Please cover the live transfer switch, 400 V. x and y are from its middle, heights off its base, which is 220 wide.

- Two pole blocks at x +/-71, each 73.7 x 93.6 and 70 high, have screw pilots in their outer ends at y +/-32.5, height 35.5.
- Each block has four poles at 17.8 pitch. Screwdrivers must reach their terminals at y +/-32.5. Wires in 8.4 mm sleeves leave at both long sides, centred 44 to 53 high, and stay connected when the cover comes off.
- Circuit board: face at 74.6, with 15 for its parts. It covers x +/-30 from y -45 to 54, and x +/-105 from y -19.5 to 15.5. A 30 mm tongue leaves at the top.
- To show at height 94: 3 mm LEDs at y 48, x +/-18.7 and +/-27.2; a 3 mm square knob at y 51 with 4 mm travel; an 8 mm spindle at y -10.

3,000 a year.

A hand may touch this shell while 400 V lie behind it, so it is an insulator: flame-retardant PC-ABS, moulded with 2 mm walls.

Its height follows what lies below. The shoulders are 72.5 mm high, 0.5 mm clear of the blocks. A nose of 92.5 mm covers the board's wings, and a middle bay of 94 mm brings LEDs, knob and spindle to the face. Sixteen openings of 11 x 7.8 mm in the shoulders admit the screwdriver.

The sixteen wire slots are 12 mm wide and 59 mm tall. They are open at the rim, so the cover lifts off over connected wires. Low ribs outside stand between the wires.

Those slots decide the mould. If its halves shut along them at the usual 3 degrees, each slot would widen by 2 x 59 x tan 3 = 6.2 mm, more than the 5.8 mm of wall between two slots. A slide on each long side forms them instead. Two more at the ends form the four countersunk screw holes.

CAD program (FreeCAD, mm):

```python
"""Switch cover."""

import math
import FreeCAD as App
import Part
from FreeCAD import Vector

CLEAR_HOLE = {2.9: 3.2, 3: 3.4, 4: 4.5, 5: 5.5}  # by the screw's size
POLES, PITCH = 4, 17.8
POLE_X = [(k - (POLES - 1) / 2) * PITCH for k in range(POLES)]
BASE_W = 220
WALL = 2
DRAFT = 0.5
PLAY = 0.3
ROOT = WALL / 4
COVER_W, COVER_H, SHOULDER_Z, NOSE_H, NOSE_Z, COVER_Z, COVER_EDGE = BASE_W + 2 * PLAY, 98, 72.5, 46.5, 92.5, 94, 0.8
BAY_W, BAY_TOP, NOSE_BEVEL = 67.5, 57.5, 2.5
COVER_COVE = 0.7  # all corners inside the cover
ACCESS_SLOT, WIRE_SLOT, COVER_RIB = (11, 7.8), (12, 59), (1.6, 1.6)
COVER_SCREW = (32.5, 35.5)
LED_X = (-27.2, -18.7, 18.7, 27.2)
LED_Y = 48
LED_D = 3
SELECTOR_Y = 51
SELECTOR_KNOB = (3, 3, 14)
SELECTOR_TRAVEL = 4
HANDLE_Y = -10
BLOCK_X = 71
TERMINAL_Y = 32.5
SPINDLE_D = 8
BOARD_T = 1.6
BOARD_Z = 73
TONGUE_W = 30
SIDES = (-1, 1)


def span(size, middle=0):
    return middle - size / 2, middle + size / 2


def lean(height, draft=DRAFT):
    """How far a drafted wall draws in over its height."""
    return height * math.tan(math.radians(draft))


def edges_at(shape, z):
    """The edges centred at a height."""
    return [e for e in shape.Edges if abs(e.CenterOfMass.z - z) < 1e-4]


def block(xs, ys, zs, end_r=0):
    """A rectangular pad or pocket between limits, narrowing upwards by the draft. The edges of the top may be rounded."""
    (x0, x1), (y0, y1), (z0, z1) = sorted(xs), sorted(ys), zs
    d = lean(z1 - z0)
    # a wedge narrows along y, so it is made lying down and then stood up
    solid = Part.makeWedge(x0, z0, -y1, -y1 + d, x0 + d, x1, z1, -y0, -y0 - d, x1 - d)
    solid.rotate(Vector(0, 0, 0), Vector(1, 0, 0), 90)
    if end_r:
        solid = solid.makeFillet(end_r, edges_at(solid, z1))
    return solid


def bevel_nose(shape, z, size):
    """Chamfers the two long edges on top of the nose."""
    return shape.makeChamfer(size, [e for e in edges_at(shape, z) if e.Length > COVER_W / 2])


def is_body_root(edge):
    """Whether an edge lies in an inner corner between wings, nose and bay."""
    c = edge.CenterOfMass
    on_bay = abs(abs(c.x) - (BAY_W / 2 - lean(c.z))) < 0.01
    if on_bay and 1 < c.z < NOSE_Z + 0.1 and 4 - COVER_H / 2 < c.y < COVER_H / 2 + 1:
        return True
    return abs(c.z - SHOULDER_Z) < 0.01 and abs(c.y) < NOSE_H / 2


def cover_body():
    """Wings, bevelled nose and raised middle bay."""
    wings = block(span(COVER_W), span(COVER_H), (0, SHOULDER_Z))
    nose = block(span(COVER_W), span(NOSE_H), (0, NOSE_Z))
    body = wings.fuse(nose).removeSplitter()
    body = bevel_nose(body, NOSE_Z, NOSE_BEVEL)
    body = body.makeFillet(COVER_EDGE, edges_at(body, NOSE_Z))
    bay = block(span(BAY_W), (-COVER_H / 2, BAY_TOP), (0, COVER_Z), end_r=COVER_EDGE)
    body = body.fuse(bay).removeSplitter()
    return body.makeFillet(ROOT, [e for e in body.Edges if is_body_root(e)])


def cover_hollow():
    wings = block(span(COVER_W - 2 * WALL), span(COVER_H - 2 * WALL), (0, SHOULDER_Z - WALL))
    nose = block(span(COVER_W - 2 * WALL), span(NOSE_H - 2 * WALL), (0, NOSE_Z - WALL))
    inside = wings.fuse(nose).removeSplitter()
    inside = bevel_nose(inside, NOSE_Z - WALL, NOSE_BEVEL - WALL / 2)
    bay = block(span(BAY_W - 2 * WALL), (WALL - COVER_H / 2, BAY_TOP - WALL), (0, COVER_Z - WALL))
    inside = inside.fuse(bay).removeSplitter()
    return inside.makeFillet(COVER_COVE, [e for e in inside.Edges if e.CenterOfMass.z > WALL])


def access_slot():
    """A slot along y through the shoulder."""
    r = ACCESS_SLOT[1] / 2
    y = ACCESS_SLOT[0] / 2 - r
    z = SHOULDER_Z - WALL
    outline = Part.Wire([
        Part.LineSegment(Vector(r, -y, z), Vector(r, y, z)).toShape(),
        Part.Arc(Vector(r, y, z), Vector(0, y + r, z), Vector(-r, y, z)).toShape(),
        Part.LineSegment(Vector(-r, y, z), Vector(-r, -y, z)).toShape(),
        Part.Arc(Vector(-r, -y, z), Vector(0, -y - r, z), Vector(r, -y, z)).toShape(),
    ])
    return Part.Face(outline).extrude(Vector(0, 0, WALL))


def countersunk_hole(r, head_r, depth):
    """A 90 degree countersunk hole down from the origin, with room for the head above."""
    sink = head_r - r
    hole = Part.makeCylinder(r, depth, Vector(0, 0, -depth))
    cone = Part.makeCone(r, head_r, sink, Vector(0, 0, -sink))
    return hole.multiFuse([cone, Part.makeCylinder(head_r, depth)])


COVER_FACE = COVER_W / 2 - lean(COVER_SCREW[1])
COVER_SCREWS = [
    App.Placement(Vector(sx * COVER_FACE, sy * COVER_SCREW[0], COVER_SCREW[1]), App.Rotation(Vector(0, 1, 0), sx * 90))
    for sx in SIDES for sy in SIDES
]

body, edge = cover_body(), COVER_H / 2 - 1
barriers = []  # between the wires
for end in SIDES:
    barrier = block(span(COVER_RIB[0] + 1), (end * (edge - 0.5), end * (edge + 1 + COVER_RIB[1])), (0, SHOULDER_Z - WALL))
    for side in SIDES:
        for x in POLE_X:
            barriers.append(barrier.translated(Vector(side * (BLOCK_X + x + PITCH / 2), 0, 0)))


def is_barrier_root(edge):
    """Whether an edge lies between a barrier and the wall of the wings."""
    c = edge.CenterOfMass
    on_wall = abs(abs(c.y) - (COVER_H / 2 - lean(c.z))) < 0.01
    return on_wall and 1 < c.z < SHOULDER_Z - 1 and BAY_W / 2 + 5 < abs(c.x) < COVER_W / 2 - 1.5


cover = body.multiFuse(barriers).removeSplitter()
cover = cover.makeFillet(ROOT, [e for e in cover.Edges if is_barrier_root(e)])
cover = cover.cut(cover_hollow())

cuts = []
wire_slot = block(span(WIRE_SLOT[0]), span(4 * WALL), (0, WIRE_SLOT[1]), end_r=COVER_COVE)
slot = access_slot()
for sx in SIDES:
    for sy in SIDES:
        for x in POLE_X:
            cuts.append(wire_slot.translated(Vector(sx * BLOCK_X + x, sy * COVER_H / 2, 0)))
            cuts.append(slot.translated(Vector(sx * BLOCK_X + x, sy * TERMINAL_Y, 0)))
cuts.append(block(span(TONGUE_W + 2), span(4 * WALL, BAY_TOP), (0, BOARD_Z + BOARD_T + PLAY)))

for x in LED_X:
    cuts.append(Part.makeCylinder((LED_D + PLAY) / 2, WALL, Vector(x, LED_Y, COVER_Z - WALL)))
selector_w, selector_h = SELECTOR_KNOB[0] + SELECTOR_TRAVEL + 2 * PLAY, SELECTOR_KNOB[1] + 1
cuts.append(Part.makeBox(selector_w, selector_h, WALL, Vector(-selector_w / 2, SELECTOR_Y - selector_h / 2, COVER_Z - WALL)))
cuts.append(Part.makeCylinder(SPINDLE_D / 2 + PLAY, WALL, Vector(0, HANDLE_Y, COVER_Z - WALL)))

screw_hole = countersunk_hole(CLEAR_HOLE[2.9] / 2, 5.6 / 2, WALL + 0.1)
for place in COVER_SCREWS:
    cuts.append(screw_hole.transformed(place.toMatrix()))

result = cover.cut(cuts)
Part.show(result)
```
